Someone lifts the lid of a hot water urn with bare fingers, minutes after steam has been striking its underside. This part is what they hold.

1. It stands on the middle of the lid, on 0.5 mm stainless sheet that is flat to 33 mm from the centre and rises 2.9 mm further out.
2. The sheet has a 4.5 hole in the centre and a 2.8 hole 13 mm from it.
3. An M4 x 8 screw comes from below through a 1.2 washer and stands 6.3 above the sheet.
4. It must not turn on the lid.
5. The lid locks to the urn, so someone may lift the full urn by it: 100 N.
6. The sheet reaches about 100 °C. Steam and washing-up water get at it.
7. Up to 34 mm high: the sheet under it lies 356 mm above the table, and the whole urn is to be 390 mm high.

Quantity: 20,000 a year.

Heat decides the material. Phenolic keeps its shape on a 100 °C sheet, conducts poorly and bears thick walls, so I press it over a brass M4 insert.

The fingers need height and an edge to pull on. The head is a lens 45 mm across on a neck of about 30 mm, so it overhangs by 7.5 mm all round. It is widest 24.5 mm above the lid and 34 mm high in all.

The neck is cored from below into a ring and a central post. Less of it then touches the hot sheet, and the press has less to cure.

The insert is 5 mm across and 8 mm long, longer than the 6.3 mm of screw. With 100 N on it, the phenolic round it is sheared by 100 / (π × 5 × 8) = 0.8 MPa. A 2.5 mm peg under the neck enters the sheet's second hole and stops the knob from turning.

The model, in FreeCAD:

```python
"""Knob."""

import math

import FreeCAD as App
import Part
from FreeCAD import Vector

INSERT_D = 5
INSERT_L = 8
KNOB_R, KNOB_NECK_R, KNOB_H, KNOB_CROWN = 22.5, 15, 34, 9.5
PEG_X = 13
PEG_D = 2.5

widest, edge = KNOB_H - KNOB_CROWN, 6.5
dome = ((KNOB_R - edge) ** 2 + KNOB_CROWN ** 2 - edge ** 2) / (2 * (KNOB_CROWN - edge))

# where the domes run into the rounded rim, as radius and height from the widest point
rim_r = (KNOB_R - edge) * dome / (dome - edge)
rim_h = (dome - KNOB_CROWN) * edge / (dome - edge)

# centre of the fillet between the tapered neck and the lower dome
fillet = 3
foot_r = KNOB_NECK_R - 0.4
slope = (KNOB_NECK_R - foot_r) / widest
center_h = widest - KNOB_CROWN + dome
k = 1 + slope ** 2
offset_r = foot_r + fillet * math.sqrt(k)
b = center_h - offset_r * slope
fillet_h = (b - math.sqrt(b ** 2 - k * (offset_r ** 2 + center_h ** 2 - (dome + fillet) ** 2))) / k
fillet_center = Vector(offset_r + slope * fillet_h, 0, fillet_h)

# where the fillet touches the neck and the dome, and its middle
dome_center = Vector(0, 0, center_h)
neck_end = fillet_center + Vector(-1, 0, slope) * (fillet / math.sqrt(k))
dome_end = dome_center + (fillet_center - dome_center) * (dome / (dome + fillet))
inward = (neck_end + dome_end) * 0.5 - fillet_center
fillet_mid = fillet_center + inward * (fillet / inward.Length)

# points halfway along the domes
low_r = (dome_end.x + rim_r) / 2
low_h = center_h - math.sqrt(dome ** 2 - low_r ** 2)
top_r = rim_r / 2
top_h = KNOB_H - dome + math.sqrt(dome ** 2 - top_r ** 2)

# half section, cored from below around the insert's post
rim_low = Vector(rim_r, 0, widest - rim_h)
rim_top = Vector(rim_r, 0, widest + rim_h)
top = Vector(0, 0, KNOB_H)
lines = Part.makePolygon([
    top,
    Vector(0, 0, INSERT_L),
    Vector(INSERT_D / 2, 0, INSERT_L),
    Vector(INSERT_D / 2, 0, 0),
    Vector(5, 0, 0),
    Vector(5.5, 0, widest + 2),
    Vector(11, 0, widest + 2),
    Vector(11.5, 0, 0),
    Vector(foot_r, 0, 0),
    neck_end,
])
arcs = [
    Part.Arc(neck_end, fillet_mid, dome_end).toShape(),
    Part.Arc(dome_end, Vector(low_r, 0, low_h), rim_low).toShape(),
    Part.Arc(rim_low, Vector(KNOB_R, 0, widest), rim_top).toShape(),
    Part.Arc(rim_top, Vector(top_r, 0, top_h), top).toShape(),
]
half = Part.Face(Part.Wire(lines.Edges + arcs))
knob = half.revolve(Vector(0, 0, 0), Vector(0, 0, 1), 360)

# round the closed end of the core
core_edges = [
    e for e in knob.Edges
    if e.BoundBox.ZMin > widest + 1.9 and e.BoundBox.ZMax < widest + 2.1
]
knob = knob.makeFillet(2, core_edges)

peg = Part.makeCone(PEG_D / 2 - 0.1, PEG_D / 2, 1.5, Vector(PEG_X, 0, -1.5))

result = knob.fuse(peg)
Part.show(result)
```
